Stacked 180 mm high, these sheets form the stator iron of a three-phase servo motor whose six-pole rotor measures 73.5 mm over its tape and turns at 4,500 rpm. The stack is held in an aluminium housing, which is put on at 150 °C; it is bored to 130.00 mm over 15 mm at each end of the stack and to 130.3 between, where epoxy cured at that heat fills the gap; an 8 mm wide key in the housing reaches in to 62 mm from the axis and takes 62 Nm, reversing. Coils of 1.0 mm wire go in from the bore, and the yearly need is 2,500 stacks.

The field alternates at 4,500 / 60 × 3 = 225 Hz, for which I take 0.5 mm M400-50A: 360 sheets a stack and 900,000 a year, which a progressive die handles. Bonding varnish on the strip joins them without welds that would short the sheets.

The bore of 75 leaves a 0.75 mm air gap. Eighteen slots give one per pole and phase. Their sides open at 10 degrees each, half the slot pitch, so the teeth stay about 7 mm wide from end to end and carry flux evenly. Half of a pole's three teeth is 10.7 mm of iron, and the yoke behind the slots has about 11. The 2.5 mm mouths let the wire through.

The outside is 130.09, for 0.09 of grip in the two end seats of the cold housing, while epoxy holds the sheets between; at 150 °C the housing clears it by 0.3. The key's notch, 8.1 wide, lies behind a tooth, where the yoke can best spare the iron. Even so, only about 8 mm is left between the notch's corners and the slots beside it, against the 10.7 of the teeth, so over that short way the flux is up to a third denser than in the teeth.

The part in build123d (millimetres):

```python
"""Stator lamination."""

from build123d import *

LAMINATION_T = 0.5
STATOR_D = 130
SLOTS = 18
STATOR_BORE = 75
STATOR_PRESS = 0.09
STATOR_KEY_W = 8
NOTCH_FLOOR = 62
SLOT = [(37, 1.25), (38.5, 1.25), (39.8, 3.4, 0.5), (54, 5.9, 1.5)]  # one side, from the mouth outward


def outline(points, plane=Plane.XY):
    clockwise = sum(a[0] * b[1] - a[1] * b[0] for a, b in zip(points, points[1:] + points[:1])) < 0
    with BuildSketch(plane) as sketch:
        Polygon(*[p[:2] for p in points][::-1 if clockwise else 1], align=None)
        for x, y, radius in (p for p in points if len(p) > 2):
            fillet(sketch.vertices().sort_by_distance((x, y, 0))[0], radius)
    return sketch.sketch


def oblong(x0, x1, y0, y1, r=0):
    return outline([(x, y, r) if r else (x, y) for x, y in ((x0, y0), (x1, y0), (x1, y1), (x0, y1))])


def slot_outline():
    return SLOT + [(p[0], -p[1], *p[2:]) for p in SLOT[::-1]]


def notch_section():
    half = STATOR_KEY_W / 2 + 0.05
    return oblong(-half, half, NOTCH_FLOOR, STATOR_D / 2 + 0.6, 0.2)


with BuildPart() as part:
    with BuildSketch():
        Circle((STATOR_D + STATOR_PRESS) / 2)
        Circle(STATOR_BORE / 2, mode=Mode.SUBTRACT)
        with PolarLocations(0, SLOTS):
            add(outline(slot_outline()), mode=Mode.SUBTRACT)
        add(notch_section(), mode=Mode.SUBTRACT)
    extrude(amount=LAMINATION_T)

result = part.part
```
